Stiffen an L-shaped steel motor bracket; each gets two of these, one on either side of the gearbox, which makes 200 a year. Origin: rear surface of the upright face, underside of the foot, on the motor's axis line. The foot is 5 mm thick and runs 165 mm back. The inner bend radius is 5 mm. The axis is 82 mm up. The gearbox is 110 mm square and 90 mm long, and behind it the motor is 140 mm in diameter. Bolt heads on the foot come in to 70 mm from the axis line, so the free lane is 55 to 70 mm. An M8 jack screw sets the chain's slack while the foot's bolts are loose: it pushes with some 0.3 kN on the outer side of one of the two gussets, 54 mm behind the face and 16 mm above the foot's underside.

The motor unit weighs 13 kg, centred about 115 mm behind the face, and is shaken at 30 Hz. Chain pull adds 0.7 kN, push or pull, on each side at axis height.

The overhung motor tries to nod the upright face, so the brace must tie face and foot together over most of their length. Stress is low; stiffness against shaking sets the shape.

A flat 3 mm S235 plate fits the 15 mm lane with room for welding. Against the face it rises to 137 mm, level with the gearbox's top. From there it slopes down to 38 mm high near the gearbox's rear end. At axis height it is still about 51 mm deep. The jack screw pushes only 11 mm above the foot's top; its 0.3 kN, spread over some 30 mm of the plate's length, bends it to about 73 MPa, against a yield of 235 MPa.

Behind the gearbox the round motor is wider than the lane, and its flank is about 43 mm above the foot's underside there. The gusset therefore runs on as a low rib, falling to 16 mm at its end 160 mm back. Its inner corner has the bend's own 5 mm radius, so it seats without a gap. It is laser-cut and welded in.

CAD program (CadQuery, mm):

```python
"""Bracket gusset. It braces the bracket's face beside the gearbox, and runs on as a low rib under the motor's flank.

x = 0 is the middle of the plate's thickness, which stands 59.5 mm to either side of the motor's axis line; y and z start from the brief's origin.
"""

import cadquery as cq

BED_TOP = 302
MOTOR_Z = 384
GEARBOX_SIDE = 110
GEARBOX_L = 90
BRACKET_T = 5
BRACKET_FOOT = 165
GUSSET_T = 3

top, end = MOTOR_Z - BED_TOP + GEARBOX_SIDE / 2, BRACKET_T - BRACKET_FOOT
gusset = (
    cq.Workplane("YZ")
    .polyline([(end, BRACKET_T), (0, BRACKET_T), (0, top), (-12, top), (8 - GEARBOX_L, 38), (end, 16)])
    .close()
    .extrude(GUSSET_T / 2, both=True)
    .edges(cq.selectors.NearestToPointSelector((0, 0, BRACKET_T)))
    .fillet(BRACKET_T)
    .edges(cq.selectors.NearestToPointSelector((0, 8 - GEARBOX_L, 38)))
    .fillet(10)
)

result = gusset
```
